A rack-mounted fibre panel needs its front member, 109 x 35 mm, which lies flat on the enclosure's 1.5 mm sheet over an opening 90 mm wide and 35.5 mm high. From its centre, with x along the length, twelve adapters measuring 9.45 (x) by 12.95 mm pass through it at x = ±7, ±21 and ±35, y = ±8; a steel carrier behind it ends in two upright tongues, 1.5 x 20 mm, at x = ±43.5, which reach 1.5 mm forward of its rear face and are to be joined to it for good; and bought push-pull fasteners sit at x = ±50, each needing a 5.6 mm hole before finishing and gripping 3.2 mm in all, enclosure included. A 45 N cable pull reaches one tongue as up to 41 N, the service is indoors, and 20,000 are needed a year.

The fasteners grip 3.2 mm and the enclosure takes 1.5, so the plate is 1.5 mm steel plus its powder coat. DC01 is enough, because the load enters at the tongues, close to where the plate rests on the enclosure. It is a flat blank from a progressive die.

Each column of two adapters shares one window, 10.4 x 29.8 mm, with over 0.3 mm of clearance all round before coating. Separate holes with the same side clearance would leave a 2.1 mm bar between rows, under the 1.5 thicknesses I want for punching. The windows leave 3.6 mm between columns and 2.6 mm above and below.

The tongues get closed slots of 1.9 x 20.4 mm, which locate the carrier within 0.2 mm a side and leave room for a plug weld. A slot 1.9 mm wide is still wider than the sheet is thick, so its punch survives. The web between slot and window is 2.35 mm. Window corners are R1 and the outer corners R2.

CAD program (OpenSCAD, mm):

```openscad
// Face plate.

$fn = 96;

sheet = 1.5;
panel_l = 109;
panel_h = 35;
panel_r = 2;
bridge_l = 88.5;
columns = 6;
column_pitch = 14;
fastener_pitch = 100;
fastener_hole = 5.6;
window_w = 10.4;  // one for each column
window_h = 29.8;
window_r = 1;
tenon_h = 20;  // the bridge's ends pass through the plate
tenon_play = 0.4;

module rounded_rect(l, h, r) {
    offset(r = r)
        square([l - 2 * r, h - 2 * r], center = true);
}

// centred row of n children along x
module row(pitch, n) {
    for (i = [0 : n - 1])
        translate([(i - (n - 1) / 2) * pitch, 0])
            children();
}

module plate() {
    rounded_rect(panel_l, panel_h, panel_r);
}

module windows() {
    row(column_pitch, columns)
        rounded_rect(window_w, window_h, window_r);
}

// slots for the tenons
module slots() {
    row(bridge_l - sheet, 2)
        rounded_rect(sheet + tenon_play, tenon_h + tenon_play, tenon_play);
}

translate([0, 0, -sheet])
    linear_extrude(height = sheet)
        difference() {
            plate();
            windows();
            slots();
            row(fastener_pitch, 2)
                circle(d = fastener_hole);
        }
```
